One phase of a small servo motor passes from the cable's plug to a wiring board inside, round a right angle. This contact carries it. Depths run down from the power socket's top face.

- Plug: takes a 0.7 mm round pin whose tip lies 1.8 mm deep.
- Socket: the mouth's floor spans 5.3 to 6.7 mm, with a 0.75 mm hole. The pin enters from below and is bonded.
- Board: stands upright, with a 1 mm plated hole centred 9.4 mm deep. Its faces are 3.65 and 4.65 mm from the hole in the socket, and may lie 0.3 mm either way.
- The board slides on to the pin and is soldered.
- Current: 0.84 A continuous, 2.9 A peak, at 200 V.
- Many plug cycles without tarnish.
- 100,000 a year.

The plug fixes a round 0.7 mm section, so drawn wire needs no forming apart from its ends and one bend. Brass C260 bends well and solders. Gilding keeps the contact clean. At 2.9 A the density is 2.9 / 0.385 = 7.5 A/mm², modest for so short a pin.

The upright leg runs from 1.8 to 9.4 mm, which leaves 3.5 mm standing free in the mouth for the plug. The 90° bend has a 1 mm radius on the wire's centre line. It starts 8.4 mm deep, clear of the socket's underside at 6.7 mm, so the straight leg passes fully through the floor.

The tail is 5.25 mm long and comes 0.6 mm out of the board. With the board 0.3 mm out of place, 0.3 mm still shows for the solder. Both ends are chamfered by 0.175 mm to find their holes.

The model, in CadQuery:

```python
"""Power pin."""

import cadquery as cq

SQUARE = 40
SHEET_T, SHEETS = 0.35, 78  # each stack is gauged and made up to length within half a sheet
STACK_L = SHEET_T * SHEETS
Z_STACK = -11.7
Z_STACK_END = Z_STACK - STACK_L
BOARD_SEAT_H = 3.7
RING_BOARD_T = 1
Z_RING_BOARD = Z_STACK_END - BOARD_SEAT_H - RING_BOARD_T
Z_MOUTH = -47.35
PIN_D = 0.7
PIN_SUNK = 1.8
PIN_ROWS, PIN_BEND_R = (10.6, 9.1), 1  # the phases' tails enter the board in two rows, for creepage
PIN_TIP = 0.6  # beyond the board, which may lie 0.3 either way along the tails
PIN_TAIL_L = Z_RING_BOARD + RING_BOARD_T + PIN_TIP - Z_MOUTH

sunk = PIN_SUNK
row = PIN_ROWS[0]
tail = PIN_TAIL_L

knee = row - SQUARE / 2
path = (
    cq.Workplane("XZ")
    .moveTo(0, -sunk)
    .lineTo(0, knee + PIN_BEND_R)
    .tangentArcPoint((PIN_BEND_R, knee), relative=False)
    .lineTo(tail, knee)
)
pin = (
    cq.Workplane("XY", origin=(0, 0, -sunk))
    .circle(PIN_D / 2)
    .sweep(path)
    .faces("%PLANE")
    .edges()
    .chamfer(PIN_D / 4)
)

result = pin
```
